A sliding nut bends the thumb of a prosthetic hand by pulling on a crank. This part joins the two.

- It runs on two hardened pins, 2.515 mm in diameter and 18.1 mm apart; one is fixed in the nut, the other in the crank.
- Both ends lie in slots 1.8 mm wide. The slot floors are 3.2 mm from the nut's pin and 3.0 mm from the crank's.
- The crank turns 80° while the nut slides 11.6 mm.
- When the wearer leans on the thumb, the pull reaches 1.2 kN. In normal use it is under 300 N.
- Lost motion shows at the thumb's tip about twelvefold, so the pins should have little play.
- Dust and sweat may reach it. The make is 150 a year.

The slots ask for a flat strip. At 1.5 mm thick it has 0.15 mm of play on each side, and a width of 4.8 mm keeps its round ends clear of both slot floors.

The weakest place is beside a pin hole: (4.8 − 2.55) × 1.5 = 3.4 mm², so 1.2 kN gives about 360 MPa. Annealed stainless, which yields near 250 MPa, would stretch there. Spring-hard 301 holds, resists sweat and comes as sheet in this thickness.

The outline is laser-cut, which needs no tool at 150 a year. A laser edge is too rough and tapered for a bearing, so both holes are reamed to 2.55 mm. That leaves 0.035 mm on the pins, little enough for the play at the tip. The sides run straight between the two round ends, because a waist would save almost nothing on a part this short.

CAD program (build123d, mm):

```python
"""Thumb link."""

import math
from build123d import *

CUT = Mode.SUBTRACT


def polar(radius, angle, about=(0, 0)):
    return about[0] + radius * math.cos(math.radians(angle)), about[1] + radius * math.sin(math.radians(angle))


DRIVE_HOLE_D = 2.55
LINK_T = 1.5
CRANK_R, CRANK_ANGLE = 8, 45
CRANK = polar(CRANK_R, CRANK_ANGLE)
LUG_PIN_Z = 6.6
DRIVE_LINK_L = 18
DRIVE_LINK_W = 4.8
RELIEF_W = 2.7
LUG_PIN_X = CRANK[0] - math.sqrt(DRIVE_LINK_L ** 2 - (LUG_PIN_Z - CRANK[1]) ** 2)
THUMB_RANGE = 80
THUMB_CRANK = polar(9, 90 - THUMB_RANGE / 2)
THUMB_LINK_L = math.dist((LUG_PIN_X, LUG_PIN_Z), THUMB_CRANK)
length = THUMB_LINK_L
relief = 0

with BuildPart() as p:
    with BuildSketch():
        with Locations((length / 2, 0)):
            SlotCenterToCenter(length, DRIVE_LINK_W)
        with Locations((length, 0)):
            Circle(DRIVE_HOLE_D / 2, mode=CUT)
        if relief:
            with Locations((relief / 2 + (RELIEF_W - DRIVE_HOLE_D) / 2, 0)):
                SlotCenterToCenter(relief, RELIEF_W, mode=CUT)
        else:
            Circle(DRIVE_HOLE_D / 2, mode=CUT)
    extrude(amount=LINK_T)

result = p.part
```
